This part closes one side of a linear slide built in a steel channel, and carries its two travel switches. Datum: the drive screw's axis; y points outward, z is negative toward the load table.
- Channel wall: y 22.5 to 30, edge at z −3, 300 mm long, between two end blocks that must seat on the channel.
- One M3 screw through each end block, at y 26.75, z −7.5, reaching 8.4 mm in.
- Carriage: neck to y 12, shoulders to y 22 at z −2.5. Its table runs beyond z −16, out to y 28.5.
- A sealing strip, 36 mm wide, lies at z −15 on magnetic tape 3 x 1 mm, centred at y 15.8.
- Two round 4 mm switches, for C-slots with a 3 mm mouth, within 15 mm of a magnet at y 28.5, z −21.5. They are set and changed from outside; both leads leave at the same end.
- A motor stands at y 45, or 43 at its nearest.
- Dusty air; 300 a year.

The section is constant over 300 mm, so I extrude it in 6063 and cut it 0.06 mm short of the channel; the end blocks then seat on the steel.

The lip is 2.4 mm thick and ends at y 13, 1 mm from the carriage's neck. It carries the strip and has a groove for the tape. A skirt covers the outside of the channel wall up to z 13. The inner pad stands 0.1 mm off the wall's edge and rests on it if somebody presses the lip.

The screw port is part of the profile, 2.5 mm across and tapped M3 for 10 mm at each end. It opens toward the inside over 60 degrees, so the die needs no core.

The switches sit in a rail that reaches down beside the table, 2.5 mm from its flank. There are two slots, because the far switch's lead has to pass the near switch. Each is 4.2 mm across with a 3 mm mouth facing outward, and 1.3 mm of metal is left between them.

CAD program (FreeCAD, mm):

```python
"""Switch cover. The cover on the motor's side. Each switch is set or changed from outside, and its lead lifts out of the slot."""

import math
import FreeCAD as App
import Part
from FreeCAD import Vector

PITCH = {2.5: 0.45, 3: 0.5, 4: 0.7, 5: 0.8, 6: 1}
FRAME_L = 300
WALL_Z = -3
EDGE_Y = 26.75
PORT_Z = -7.5
COVER_Y, COVER_Z, SKIRT_Y, SKIRT_Z, SKIRT_EDGE = 32, -15, 30.15, 13, (31, 11.3)
SLOT_W, LIP_T = 26, 2.4
RAIL_Y, RAIL_Z, RAIL_EDGE = (31, 37), (-7, -19.5), 0.5  # the rail for the limit switches
C_SLOTS, C_SLOT_D, C_SLOT_MOUTH = [(34.6, -16), (34.6, -10.5)], 4.2, 3  # C-slots for 4 mm sensors, open to the outside and at both ends
TAPE_Y, TAPE_W, TAPE_T = 15.8, 3, 1  # magnetic strip
PAD_Y, PAD_Z = 23, WALL_Z - 0.1  # bears on the frame's wall when the lip is pressed
PORT_MOUTH = 60  # the screw port is open toward the inside over this angle
COVER_L, COVER_THREAD = FRAME_L - 0.06, 10


def outline(points):
    """A closed polygon through points (y, z), on the cover's -X end."""
    return Part.makePolygon([Vector(-COVER_L / 2, y, z) for y, z in points + points[:1]])


def bar(wire):
    """A profile extruded over the cover's length."""
    return Part.Face(wire).extrude(Vector(COVER_L, 0, 0))


def keyhole(y, z, r, neck, mouth_y, mouth):
    """A round channel that opens toward mouth_y; neck and mouth are half widths."""
    x = -COVER_L / 2
    way = 1 if mouth_y > y else -1
    neck_y = y + way * math.sqrt(r ** 2 - neck ** 2)
    top, bottom = Vector(x, neck_y, z + neck), Vector(x, neck_y, z - neck)
    arc = Part.Arc(top, Vector(x, y - way * r, z), bottom).toShape()
    sides = Part.makePolygon([bottom, Vector(x, mouth_y, z - mouth), Vector(x, mouth_y, z + mouth), top])
    return bar(Part.Wire([arc] + sides.Edges))


RAIL_FLANK = [(COVER_Y, RAIL_Z[0]), (RAIL_Y[1] - RAIL_EDGE, RAIL_Z[0]), (RAIL_Y[1], RAIL_Z[0] - RAIL_EDGE), (RAIL_Y[1], RAIL_Z[1] + RAIL_EDGE),
              (RAIL_Y[1] - RAIL_EDGE, RAIL_Z[1]), (RAIL_Y[0], RAIL_Z[1]), (RAIL_Y[0], COVER_Z)]


def cover(flank, slots=()):
    """A cover, extruded from its profile as (y, z), as it stands on the +Y side."""
    lip, tape = COVER_Z + LIP_T, (TAPE_Y + TAPE_W / 2 + 0.1, TAPE_Y - TAPE_W / 2 - 0.1)
    half_angle = math.radians(PORT_MOUTH / 2)
    flare = (EDGE_Y - PAD_Y) * math.tan(half_angle)
    body = bar(outline([(SKIRT_Y, SKIRT_Z), (SKIRT_EDGE[0], SKIRT_Z), (COVER_Y, SKIRT_EDGE[1]), *flank,
                        (tape[0], COVER_Z), (tape[0], COVER_Z + TAPE_T + 0.1), (tape[1], COVER_Z + TAPE_T + 0.1), (tape[1], COVER_Z),
                        (SLOT_W / 2, COVER_Z), (SLOT_W / 2, lip), (PAD_Y, lip), (PAD_Y, PAD_Z), (SKIRT_Y, PAD_Z)]))
    port_r = (3 - PITCH[3]) / 2
    body = body.cut(keyhole(EDGE_Y, PORT_Z, port_r, port_r * math.sin(half_angle), PAD_Y, flare))  # screw port
    for y, z in slots:
        body = body.cut(keyhole(y, z, C_SLOT_D / 2, C_SLOT_MOUTH / 2, RAIL_Y[1], C_SLOT_MOUTH / 2))
    for x in (-COVER_L / 2, COVER_L / 2 - COVER_THREAD):
        start = Vector(x, EDGE_Y, PORT_Z)
        hole = Part.makeCylinder(3 / 2, COVER_THREAD, start, Vector(1, 0, 0))
        hole.rotate(start, Vector(1, 0, 0), 90)  # the cylinder's seam falls in the port's mouth
        body = body.cut(hole)
    return body.removeSplitter()


result = cover(RAIL_FLANK, C_SLOTS)
Part.show(result)
```
